- One at each end of a servo rotor: it holds the loose laminations together and gives a place to add balancing mass.
- Shaft seat: steel, 31.94 js6. The ring must stay put there by grip, up to 100 °C.
- Front ring: lies between the core and a shaft collar 37 across, which stands 5 mm from the core.
- Core: laminations 56.4 across, with eight magnets round them out to 64.5. The ring touches the end faces of both, and must not carry flux from one magnet to the next.
- The rotor is drawn through a stator bore of 66.
- Balancing is done with putty, from the outer face, at 2,500 rpm service speed.
- 6,000 a year.

The ring covers the ends of magnets of opposite polarity, so steel would short them. Aluminium 6061-T6 does not, and it turns quickly from tube.

The bore is 31.87, a press of 0.07 on the seat. At 100 °C aluminium outgrows steel here by 32 x 11.6e-6 x 80 = 0.03, so 0.04 is left. The thickness of 5 fills the space up to the collar.

At 62 across the ring backs most of each magnet's end but stays inside the rotor's outline, safe from the stator bore when the rotor is drawn. Eight through holes of 4 mm on a 48 circle take the putty. The collar ends at radius 18.5 and the holes begin at 22, so they stay open to the outside, and the laminations close them behind. The four turned edges are broken by 0.5.

CAD program (FreeCAD, mm):

```python
"""Balance ring."""

import math
import FreeCAD as App
import Part
from FreeCAD import Vector

LEAD_IN = 0.5
POLES = 8
CORE_BORE = 32
CORE_PLAY = 0.06
BALANCE_D, BALANCE_T, BALANCE_PRESS, BALANCE_PCD, BALANCE_HOLE = 62, 5, 0.07, 48, 4


def polar(radius, angle):
    return radius * math.cos(math.radians(angle)), radius * math.sin(math.radians(angle))


def circle_of(diameter, count, start=0):
    return [polar(diameter / 2, start + 360 * k / count) for k in range(count)]


BALANCE_POINTS = circle_of(BALANCE_PCD, POLES)


def section(points):
    """Half a section through the z axis, from (radius, z)."""
    corners = [Vector(r, 0, z) for r, z in points]
    return Part.Face(Part.makePolygon(corners + corners[:1]))


def bush(outside, bore, length, edge):
    """The section of a turned ring with all four edges broken."""
    a, b = bore / 2, outside / 2
    return [(a + edge, 0), (b - edge, 0), (b, edge), (b, length - edge), (b - edge, length), (a + edge, length), (a, length - edge), (a, edge)]


BALANCE_SECTION = bush(BALANCE_D, CORE_BORE - CORE_PLAY - BALANCE_PRESS, BALANCE_T, LEAD_IN)

ring = section(BALANCE_SECTION).revolve(Vector(0, 0, 0), Vector(0, 0, 1), 360)
# they take the balancing putty
holes = [Part.makeCylinder(BALANCE_HOLE / 2, BALANCE_T + 2, Vector(x, y, -1)) for x, y in BALANCE_POINTS]

result = ring.cut(holes)
Part.show(result)
```
